- Keeps loose sand, grains of 0.2 to 0.6 mm, from reaching a wheel bearing on a drawing robot.
- Axle: ground steel, 3.96 mm, turning at 60 rpm.
- It rests on the flange of a bronze bush, 8 mm across, which is the datum. The collar round it is 10.5 mm wide inside.
- The wheel's hub turns 2.7 mm from the flange.
- The wheel has only 0.07 N m to drive it, so drag should stay within a few N mm.
- Dry room; two a year.

The seal has to touch something that moves, and the axle is the better choice: its surface passes at only π × 3.96 = 12 mm/s, and a small radius makes little drag. A lip on the wheel's face would rub at a larger radius.

I cut a plain ring from 2 mm felt. Its 3.8 mm bore is 0.16 mm smaller than the axle and wipes it lightly. The outside is 10 mm, an easy fit in the collar, and covers the whole bush flange, to which it is glued so that it doesn't turn with the axle.

At 2 mm thick it stands 0.7 mm clear of the hub. Felt holds stray grains in its fibres, where a hard washer would grind them against the steel. It will wear, and is cheap to replace.

CAD program (CadQuery, mm):

```python
"""Felt washer."""

import cadquery as cq

FELT_BORE, FELT_D, FELT_T = 3.8, 10, 2  # it wipes the axle with its bore, and stands clear of the wheel

bore = FELT_BORE
outside = FELT_D
length = FELT_T

result = cq.Workplane("XY").circle(outside / 2).circle(bore / 2).extrude(length)
```
